A fanless computer, 5.3 kg with the receiver box on top of it, has to be carried across two slotted rails on the deck of an orchard vehicle. The datum is a 32 mm cable hole in the deck on the centreline, which must stay open with the same width: the computer's M5 holes lie 44 and 164 mm behind it and 180 mm to each side, the rails' slots for M6 run 208 mm to each side, and the rails are 40 mm wide and 15 mm high. A strap's end comes to 230 mm behind the datum and a neighbouring board begins 66 mm ahead; jolts reach 3 g, it rains, and five are built a year.

At 3 g the load is 5.3 x 9.81 x 3 = 156 N. The computer's screws sit only 28 mm inboard of the rail bolts, so each side bends the plate with 78 x 28 = 2,200 Nmm. A 3.04 mm sheet 288 mm wide takes that at 5 MPa, so it needs no folded edges.

I cut it by laser from 5052 aluminium, which stands the weather, and anodise it black. It measures 288 x 456 mm and ends 6 mm from the strap and 2 mm from the board.

The computer's four 5.5 mm holes take screws with nuts underneath. The nuts hang in the 15 mm space over the deck, about 3 mm clear of the rails' inner edges. Four 6.6 mm holes fix the plate to the slots, and the 32 mm hole takes a grommet for the cables.

The model, in build123d:

```python
"""Deck plate.

x points forward and y to the left. The datum, the deck's cable hole, is at x = 966, y = 0; the plate lies on the rails at z = 0.
"""

from math import hypot, radians, sin, tan
from build123d import *

SHEET = 3.04
RAIL_Y = 208
CABLE_HOLE = 32
RISER_HALF = 228
COMPUTER_X = 862
COMPUTER_SCREWS = (60, 180)
DECK_PLATE_X, DECK_PLATE_SCREW_X = (742, 1030), (762, 1005)
DECK_HOLE_X = (712, 966)
CLEAR = {3: 3.4, 4: 4.5, 5: 5.5, 6: 6.6, 8: 9, 10: 11}
UP = (0, 0, 1)
SIDES = (1, -1)


def corners(x, y):
    return [(a * x, b * y) for a in SIDES for b in SIDES]


def outline(points, plane=Plane.XY):
    """A sketch through points; a third number rounds that corner."""
    spots, turns = [Vector(*p[:2]) for p in points], []
    for k, (at, p) in enumerate(zip(spots, points)):
        a, b = ((other - at).normalized() for other in (spots[k - 1], spots[(k + 1) % len(spots)]))
        half, radius = radians(a.get_angle(b)) / 2, p[2] if len(p) == 3 else 0
        turns.append([at + a * radius / tan(half), at + (a + b).normalized() * (radius / sin(half) - radius), at + b * radius / tan(half)] if radius else [at])
    edges = []
    for turn, following in zip(turns, turns[1:] + turns[:1]):
        edges += [Edge.make_three_point_arc(*turn)] if len(turn) == 3 else []
        edges.append(Edge.make_line(turn[-1], following[0]))
    face = Face(Wire(edges))
    return plane * (face if face.normal_at().Z > 0 else -face)


def turned(points):
    """Half a section (radius, height) to revolve about z; a third number chamfers that corner."""
    path = []
    for k, (r, z, *size) in enumerate(points):
        for other in (points[k - 1], points[(k + 1) % len(points)]) if size else ():
            share = size[0] / hypot(other[0] - r, other[1] - z)
            path.append((r + (other[0] - r) * share, z + (other[1] - z) * share))
        path += [] if size else [(r, z)]
    return outline(path, Plane.XZ)


def drill(bores):
    """Takes drilled, tapped and countersunk holes out of the part that is being built."""
    cutters = []
    for b in bores:
        r, mouth = b.d / 2, (b.tap or b.ream or b.d) / 2
        side = [(b.sink / 2 + 0.3, -1), (b.sink / 2 + 0.3, -0.3), (mouth, b.sink / 2 - mouth)] if b.sink else [(mouth, -1)]
        side += [(mouth, b.tap_depth), (r, b.tap_depth), (r, b.depth)] if 0 < b.tap_depth < b.depth else [(mouth, b.depth)]
        cutters.append(Plane(b.at, z_dir=b.along) * Solid.revolve(turned([(0, -1), *side, (0, b.depth)]), 360, Axis.Z))
    add(cutters, mode=Mode.SUBTRACT)


def pierce(spots, d):
    """Round holes in the sketch that is being built."""
    with Locations(*spots):
        Circle(d / 2, mode=Mode.SUBTRACT)


def deck_plate_flat():
    with BuildSketch() as flat:
        add(outline([(x, s * RISER_HALF, 6) for x, s in zip((*DECK_PLATE_X, *DECK_PLATE_X[::-1]), (-1, -1, 1, 1))]))
        pierce([(x, s * RAIL_Y) for x in DECK_PLATE_SCREW_X for s in SIDES], CLEAR[6])
        pierce([(DECK_HOLE_X[1], 0)], CABLE_HOLE)
        pierce([(COMPUTER_X + x, y) for x, y in corners(*COMPUTER_SCREWS)], CLEAR[5])
    return flat.sketch


blank = deck_plate_flat()
thickness = SHEET
holes = ()

with BuildPart() as part:
    extrude(blank, thickness, dir=UP)
    if holes:
        drill(holes)

result = part.part
```
